- Insulating foot of a toaster's two-pole mains switch, 230 V and 6.1 A.
- Datum: the first of two plastic bosses, 6.2 mm wide, for 2.9 mm screws with 5.5 mm heads. The second is at y -16. Both tops are level.
- Four L-shaped bronze leaves stand on it, at x ±7.5. Their feet are 6.4 mm wide, each with a 2.1 mm fixing hole and a 2.1 mm eye for a wire that comes from below.
- Moving leaves, 0.3 thick: hole at y -0.3, eye at y 3.9.
- Fixed leaves, 0.6 thick: hole at y -16.4, eye at y -20.6.
- Each leaf is pushed with about 2 N, 35 to 40 mm above its foot, and must not twist.
- A magnet coil begins at y 9.
- Crumbs and damp reach it; the bay is at 60 °C, and the wires are soldered in place.
- 100,000 a year.

It carries live metal and has to hold the leaves upright when warm, so I mould it in flame-retardant PBT with 30 % glass, which also stands a short soldering.

The plate is 24.6 x 29.5 mm and 2 mm thick. Four barriers, 3 mm high, run along it and form a 6.6 mm channel for each pole. The 6.4 mm feet fit in with 0.1 mm on each side, so a single rivet per leaf is enough and the leaf can't turn about it. Between the poles lie 8.6 mm and two barriers, which also keep crumbs from bridging them. The screw heads sit in the middle channel, 5.8 mm wide.

The leaves differ in thickness by 0.3 mm. A 0.3 mm land under the thin ones makes the stack the same everywhere, so one 2 mm rivet fits all four. Holes under the wire eyes let the wires come up from below. The edge stays 2.6 mm from the coil.

The model, in OpenSCAD:

```openscad
// Switch block. The brief's datum, the first boss, lies at y = -33 here; z = 0 is the plate's upper face.

$fn = 96;

PLASTIC = 2;
DRAFT = 1;
CLEAR = 3.3;
LEAF_Y = -38;
LEAF_W = 6.4;
LEAF_T = 0.3;
FIXED_T = 0.6;
POLES = 7.5;
TIP_H = 1;
GAP = 3.8;
RIVET_AT = 4.7;
TAG_AT = 8.9;
FIXED_Y = LEAF_Y - LEAF_T - 2 * TIP_H - GAP - FIXED_T;
BLOCK_SCREWS = [-33, -49];
SIDES = [-1, 1];
LAND = FIXED_T - LEAF_T;  // under the thinner leaves, so that one rivet fits all

function pole_points(at) = [for (s = SIDES, y = [LEAF_Y + at, FIXED_Y - at]) [s * POLES, y]];
RIVETS = pole_points(RIVET_AT);
EYES = pole_points(TAG_AT);

y0 = FIXED_Y - TAG_AT - 2.5;
y1 = LEAF_Y + TAG_AT + 2.5;

module block() {
    translate([0, (y0 + y1) / 2, -PLASTIC])
        linear_extrude(PLASTIC)
            offset(r = 1) offset(delta = -1)
                square([2 * POLES + LEAF_W + 3.2, y1 - y0], center = true);
}

module drafted_bar(size, h) {
    inset = 2 * h * tan(DRAFT);
    linear_extrude(h, scale = [1 - inset / size.x, 1 - inset / size.y])
        square(size, center = true);
}

// barriers between the poles, which also keep the leaves straight
module barriers() {
    for (a = SIDES, b = SIDES)
        translate([a * POLES + b * (LEAF_W / 2 + 0.75), (y0 + y1) / 2, 0])
            drafted_bar([1.3, y1 - y0 - 2], 3);
}

module lands() {
    for (s = SIDES)
        translate([s * POLES, LEAF_Y + RIVET_AT, 0])
            linear_extrude(LAND)
                square([LEAF_W + 0.4, 5.4], center = true);
}

module rivet_holes() {
    for (p = concat(RIVETS, EYES))
        translate(p)
            cylinder(r = 1.05, h = 6, center = true);
}

module screw_holes() {
    for (y = BLOCK_SCREWS)
        translate([0, y, 0])
            cylinder(d = CLEAR, h = 6, center = true);
}

difference() {
    union() {
        block();
        barriers();
        lands();
    }
    rivet_holes();
    screw_holes();
}
```
